In each pole of a fuse base, this piece takes 63 A from the screw cap of the fuse to the load terminal. Heights are from the fuse axis and depths from the rail's face. The cap has an E18 thread, right-handed, 18.5 mm outside, with a pitch of 3 mm; it enters from the front at a depth of 43 and pulls forward with 300 N at 1 Nm. The housing holds the piece by its edges and has 23.2 mm of width for it. On its way back it must pass outside the cap's guide, 18.8 mm across. At the terminal, centred at a height of 20.8, the wire is pressed forward against it at a depth of 13.8 with 3.3 kN. A screw tip, parked at 17.5, bears on its front, with a 1.5 mm comb pin between them at times. The steel cage round it is 10.6 mm wide inside. Yearly need: 600,000.

One strip of half-hard copper, 2 mm thick, makes thread, strap and terminal tongue, so the current crosses no joint inside the piece. It is cut and bent in a progressive die, then nickel plated. Two millimetres also leave 1.7 mm between the tongue and the parked screw for the comb pin.

The plate is 22.8 mm wide, and its straight edges stop it turning with the cap. Its thread is a lip turned down round a 17.1 mm core, falling by one 3 mm pitch in one turn. A single turn can leave the tool. A 3 mm notch parts its beginning from its end.

The strap starts 13.5 mm above the axis, clear of the cap's guide. At 11 x 2 mm it carries 2.9 A/mm²; the tongue, narrowed to 9.2 mm for the cage, carries 3.4. Inner bend radii are 1.6 mm. The notch and the strap's root are the weak places under the cap's pull, and a pull test must confirm them.

The model, in CadQuery:

```python
"""Thread contact."""

from math import cos, hypot, radians, sin
import cadquery as cq

E18_CORE, E18_PITCH, E18_CREST, E18_FLANK = 17.1, 3, 0.3, 0.6  # E18_FLANK: the slope of the bearing flank
STRIP, BEND_R, CORNER_R = 2, 1.6, 1
PLATE, PLATE_W, PLATE_LOW = 43, 22.8, 12.5  # PLATE: the depth of its front face
LIP_R, LIP_T, LIP_START, NOTCH_AT, NOTCH_W = 10.2, 1.5, 0.3, -52, 3
NOTCH_R = 11.1  # it runs past the lip's bend
STRAP_W = 11
STRAP_Y = 13.5
STRAP_NECK = 19.5
TONGUE, TONGUE_W, TONGUE_END = 13.8, 9.2, 25.6  # TONGUE: the depth of its rear face


def stepped_strip(width):
    """The thread contact's strip: plate, strap and tongue."""
    near = cq.selectors.NearestToPointSelector
    back, front = STRAP_Y + STRIP, TONGUE + STRIP
    return (
        cq.Workplane("ZY")  # side view: depth, height
        .polyline([
            (PLATE, -PLATE_LOW), (PLATE, back), (front, back), (front, TONGUE_END),
            (TONGUE, TONGUE_END), (TONGUE, STRAP_Y), (PLATE - STRIP, STRAP_Y), (PLATE - STRIP, -PLATE_LOW),
        ])
        .close()
        .extrude(width / 2, both=True)
        .edges(near((0, back, PLATE)) + near((0, STRAP_Y, TONGUE)))
        .fillet(BEND_R + STRIP)
        .edges(near((0, STRAP_Y, PLATE - STRIP)) + near((0, back, front)))
        .fillet(BEND_R)
    )


def lip_solids():
    """The lip is one right-handed turn of E18. Gives the cone that bulges behind the plate, the cone sunk into it, and the coined flank."""
    solids, core, inner = [], E18_CORE / 2, E18_CORE / 2 - 0.3
    for kind in ("bulge", "sunk", "flank"):
        sections = []
        for turn in range(4, 360, 16):
            drop = LIP_START + E18_PITCH * turn / 360
            slope, crest = drop / (LIP_R - core), PLATE - drop - E18_CREST
            root = PLATE - (LIP_T * hypot(1, slope) if kind == "bulge" else 0)
            outer = LIP_R + (1.1 if kind == "bulge" else 0.3)
            top = root + slope * (outer - LIP_R)
            if kind == "flank":
                points = [(inner, crest + 0.3 * E18_FLANK), (core + 2.6, crest - 2.6 * E18_FLANK), (inner, crest - 4)]
            else:
                points = [(inner, root - slope * (LIP_R - inner)), (outer, top), (inner, top)]
            angle = radians(NOTCH_AT - turn)
            sections.append(cq.Wire.makePolygon([cq.Vector(r * cos(angle), r * sin(angle), z) for r, z in points], close=True))
        solids.append(cq.Workplane(obj=cq.Solid.makeLoft(sections)))
    return solids


strip, (bulge, sunk, flank) = stepped_strip(PLATE_W), lip_solids()
contact = strip.union(bulge).cut(sunk).cut(flank)

# the thread's core, and the notch where its turn begins and ends
depth = 2 * E18_PITCH + STRIP
core = cq.Workplane("XY", origin=(0, 0, PLATE)).circle(E18_CORE / 2).extrude(-depth)
notch = (
    cq.Workplane("XY", origin=(0, 0, PLATE))
    .transformed(rotate=(0, 0, NOTCH_AT))
    .center(NOTCH_R / 2, 0)
    .rect(NOTCH_R, NOTCH_W)
    .extrude(-depth)
)
contact = contact.cut(core.union(notch))

plan = (
    cq.Workplane("XY", origin=(0, -PLATE_LOW, 0))
    .box(PLATE_W, PLATE_LOW + STRAP_Y - BEND_R, PLATE, centered=(True, False, False))
    .edges("|Z")
    .fillet(CORNER_R)
)
strap = cq.Workplane("XY", origin=(0, -PLATE_LOW, 0)).box(
    STRAP_W, PLATE_LOW + TONGUE_END, PLATE, centered=(True, False, False)
)
contact = contact.intersect(plan.union(strap))

# the tongue is narrower than the strap
sides = (
    cq.Workplane("XY")
    .pushPoints([(x, STRAP_Y) for x in (-TONGUE_W, TONGUE_W)])
    .box(TONGUE_W, 2 * TONGUE_END, 2 * STRAP_NECK)
)
result = contact.cut(sides)
```
